If the controller fails, the turning column has to be stopped by something solid on the base. That is this part, one per robot, 60 a year.

The column swings a 40 mm thick lug whose middle plane passes through the axis. On each side it carries a buffer, 80 mm in diameter and 80 long, centred 405 mm from the axis and 71 mm above the base plate. A full-speed hit brings about 490 J, the motor's rotor included, and up to 20 kN, from either side. The buffer is squeezed by about 50 mm at most and should be loaded squarely.

The base plate is 20 mm thick and can take M16 threads. On it lies a 12 mm flange reaching from 348 to 410 mm, which may be notched. The turntable ends at 345 mm and the base plate at 452, where its straight edge runs 16° off square to the radius. A frame passes 140 mm above the plate.

A buffer that swings about the column meets a parallel block at an angle. I give the block flanks that open outward by 15° each. When the lug stands 15° away, flank and buffer face are parallel, and the buffer is then squeezed by about 25 mm, half its stroke.

The block is sawn from S235 bar: 80 mm deep, 64 wide at its middle and 100 high. It stands between 370 and 450 mm from the axis, clear of the turntable. One outer corner overhangs the plate's edge by about 9 mm. The frame passes 40 mm above. The top 11 mm of the buffer's face stands over the block, which I accept.

The lower end sits in a notch of the flange, which takes the side force. Two M16 screws, 44 mm apart, hold it against tipping: 20 kN x 65 mm over half the width is about 20 kN each. Their heads sink in 26 mm counterbores, 17 deep. Notch and flanks open outward, so a hit also drives the block out of the notch, with up to 2 x 20 kN x sin 15°, about 10 kN. Only friction under the block holds that: the screws must be of class 10.9 and tightened to torque, about 100 kN each, which at a friction of 0.1 holds 20 kN.

The model, in build123d:

```python
"""Stop block. The origin lies on the base plate, 410 mm from the column's axis; x points away from the axis, z up."""

import math
from build123d import *

def row_of(pitch, count, middle=0):
    return [middle + pitch * (k - (count - 1) / 2) for k in range(count)]


CLEAR = {4: 4.5, 5: 5.5, 6: 6.6, 8: 9, 10: 11, 12: 13.5, 16: 17.5}  # ISO 273 clearance holes
SINK_16 = (26, 17)  # DIN 974 counterbore, M16
STOP_BLOCK = (80, 64, 100)
STOP_WEDGE = 15
STOP_SCREWS = [(x, 0) for x in row_of(44, 2)]


def on(place, points, z=0):
    return [place * Pos(x, y, z) for x, y in points]


def level(z):
    return Pos(0, 0, z)


def counterbores(points, screw, sink, face):
    with Locations(*on(face, points)):
        CounterBoreHole(CLEAR[screw] / 2, sink[0] / 2, sink[1])


def raise_sketch(sketch, amount):
    extrude(sketch, amount=amount, dir=(0, 0, 1))


def outline(points, corner=0, rounded=None):
    with BuildSketch() as shape:
        Polygon(*points, align=None)
        if corner:
            fillet([v for v in shape.vertices() if rounded is None or rounded(v)], corner)
    return shape.sketch


def stop_outline(play=0):
    """A wedge, so that a buffer meets it squarely at half its stroke."""
    deep, wide, _ = STOP_BLOCK
    half = lambda x: wide / 2 + play + x * math.tan(math.radians(STOP_WEDGE))
    x = deep / 2 + play
    return outline([(-x, -half(-x)), (x, -half(x)), (x, half(x)), (-x, half(-x))])


with BuildPart() as block:
    raise_sketch(stop_outline(), STOP_BLOCK[2])
    counterbores(STOP_SCREWS, 16, SINK_16, level(STOP_BLOCK[2]))

result = block.part
```
